- Joins two castors to the deck of an incubator's roller base. One beam lies at the front and one at the rear; a single design is wanted, 4,000 a year.
- Datum: midway between the castor pivots, at the deck's underside. y runs toward the middle of the base, z upward.
- Castors: pivots at x ±320, y 0. Their plates, 74 x 54 mm, seat at z −18, with M5 holes 60 mm apart along x and 40 mm along y. The wheels trail by 18 mm.
- Load: 142 kg in all. When one castor hangs free, two carry 71 kg or 700 N each.
- It comes down through the cabinet's feet on the deck, at x ±358. They stand at y 17 over the rear beam and y 48 over the front one.
- Room: x ±390, and y −40 at the outer side. At the front, blind nuts 8.7 mm across in the deck's sides reach in to x ±379.7, at y 30 and 66, z −15.
- Castors are fitted after the beam is fixed to the deck.

The feet don't stand over the castors, so the beam has to carry 700 N sideways within 18 mm of height. I fold it from 2.5 mm galvanised steel as a shallow tray. It is punched, spot welded to the deck and painted with it.

One long edge turns up into a web, whose outer face is at y 42. The front feet stand only 6 mm beyond it. The two ends turn up at x ±376, 18 mm outside the rear feet's axes. Each foot therefore has an upright wall close by, and one shape serves both ends of the base.

From the web a 22 mm flange runs on under the deck for the spot welds.

Once the deck is on, only 15.5 mm remains above the tray's bottom, too little for fitting bolts. M5 studs are pressed in beforehand, and the castor nuts go on from below. The wheels trail by 18 mm, less than the castor plate's half width of 27 mm, so the load presses the plate against the beam and hardly pulls on the studs.

The part in FreeCAD (millimetres):

```python
"""Castor beam. Here z = 0 is the floor and y = 0 the beam's outer edge; the brief's datum lies at (0, 36, 70)."""

import FreeCAD as App
import Part
from FreeCAD import Vector

HEAVY = 2.5
DECK = 72
DECK_T = 2
CASTOR_H = 52
CASTOR_X = 320
CASTOR_IN = 36
CASTOR_HOLES = (60, 40)


def folded(path, normal, length, t):
    """Folded sheet, lying to the left of the path; the inside radius is one thickness."""
    near = [Vector(*p) for p in path]
    left = [normal.cross((b - a).normalize()) for a, b in zip(near, near[1:])]
    far = [p + (m + n) * (t / (1 + m.dot(n))) for p, m, n in zip(near, left[:1] + left, left + left[-1:])]
    bends = [(p, q) if m.cross(n).dot(normal) > 0 else (q, p)
             for p, q, m, n in zip(near[1:], far[1:], left, left[1:])]
    points = near + far[::-1]
    body = Part.Face(Part.makePolygon(points + points[:1])).extrude(normal * length)
    middle = normal * (length / 2)
    for radius, places in ((2 * t, [outer for outer, inner in bends]), (t, [inner for outer, inner in bends])):
        edges = [e for e in body.Edges
                 if any(e.CenterOfMass.distanceToPoint(p + middle) < 0.001 for p in places)]
        body = body.makeFillet(radius, edges)
    return body


def corners(at, size):
    return [(at[0] + i * size[0] / 2, at[1] + j * size[1] / 2) for i in (-1, 1) for j in (-1, 1)]


def drills(d, places):
    return [Part.makeCylinder(d / 2, HEAVY + 2, Vector(x, y, CASTOR_H - 1)) for x, y in places]


CASTOR_STUDS = [p for x in (-CASTOR_X, CASTOR_X) for p in corners((x, CASTOR_IN), CASTOR_HOLES)]

half, web, under = 376, 2 * CASTOR_IN + 6, DECK - DECK_T

x, y = 6 - half, web - 8
beam = folded([(x, 0, CASTOR_H), (x, web, CASTOR_H), (x, web, under - HEAVY), (x, web + 22, under - HEAVY)],
              Vector(1, 0, 0), 2 * (half - 6), HEAVY)
ends = folded([(-half, y, under), (-half, y, CASTOR_H), (half, y, CASTOR_H), (half, y, under)],
              Vector(0, -1, 0), y - 16, HEAVY)
beam = beam.fuse(ends).removeSplitter()
beam = beam.cut(drills(14, [(-247, 14), (247, 14)]) + drills(5, CASTOR_STUDS))

result = beam
Part.show(result)
```
